Fixed body of a hand micrometer that presses a sprung coating die down, to set its gap from 0 to 5 mm. Heights are from the top of the bridge that carries it.

- Bridge: 16 mm thick, with a 12 H7 bore. An M4 set screw comes from the right, 8 mm down. The bridge ends 19 mm right of the bore's axis. A 10 mm screw hole, 28 mm to one side, stays open.
- At full gap the die's carrier touches the bridge's underside.
- Spindle: 6.35 mm, with a male thread M8 x 0.5 from 51.8 to 76.8 mm at zero gap. It rises 5 mm.
- Thimble: bore 13.1 mm, lower edge at 49 mm and roof at 76.8 mm at zero gap.
- Readout window: 10 x 28 x 1 mm, facing the front.
- Load: a spring lifts the spindle with 1.69 N/mm x 25 mm = 42 N at most, less its share of the die's weight.
- The setting must hold during travel.
- 120 a year.

A fine measuring thread isn't worth making for 120 pieces a year, so I take a stock digital head. Its steel body is turned, and the case's flats are milled.

The 12 mm stem is 16 mm long and ends flush with the bridge's underside; any longer, it would meet the carrier at full gap. A 35 mm flange sets the height, and stays 1.5 mm inside the bridge's edge. The spring pushes the body upward, so the set screw on the stem must hold up to 42 N. The stem's wall there is 2.8 mm.

A 6.4 mm bore guides the spindle. The M8 x 0.5 thread runs from 50 to 75 mm, so 18 mm still engage at full gap. The 13 mm sleeve round it ends 1.8 mm under the thimble's roof at zero.

Twelve lines, 0.5 mm apart, count whole turns over the 5 mm. The case, 32 x 26 mm, has a recess 1 mm deep for the window. The spindle lock's knob stands out on the right.

CAD program (CadQuery, mm):

```python
"""Micrometer."""

import cadquery as cq

BRIDGE_T = 16
STEM_D = 12  # of a micrometer
MICROMETER_PITCH = 0.5

body = (
    cq.Workplane("XY", origin=(0, 0, 6))
    .rect(32, 26)
    .extrude(43)
    .edges("|Z")
    .fillet(7)
    .faces(">Z")
    .chamfer(2)
)

sleeve = (
    cq.Workplane("XZ")
    .polyline(
        [
            (0, -BRIDGE_T),
            (STEM_D / 2, -BRIDGE_T),
            (STEM_D / 2, 0),
            (17.5, 0),
            (17.5, 3),
            (12, 6),
            (6.5, 6),
            (6.5, 75),
            (0, 75),
        ]
    )
    .close()
    .revolve(360, (0, 0), (0, 1))
)
body = body.union(sleeve)

# spindle lock
body = body.union(cq.Workplane("YZ", origin=(15, 0, 14)).circle(10 / 2).extrude(7))

body = body.cut(cq.Workplane("XY", origin=(0, -12.5, 27)).box(10, 1, 28))

# scale on the sleeve
scale = (
    cq.Workplane("XY")
    .pushPoints([(0, -6.5, 49 + MICROMETER_PITCH * (k + 1)) for k in range(12)])
    .box(2, 0.4, 0.15)
)
body = body.cut(scale)

body = body.cut(cq.Workplane("XY", origin=(0, 0, -BRIDGE_T)).circle(6.4 / 2).extrude(50 + BRIDGE_T))
body = body.cut(cq.Workplane("XY", origin=(0, 0, 50)).circle(8 / 2).extrude(25))

result = body
```
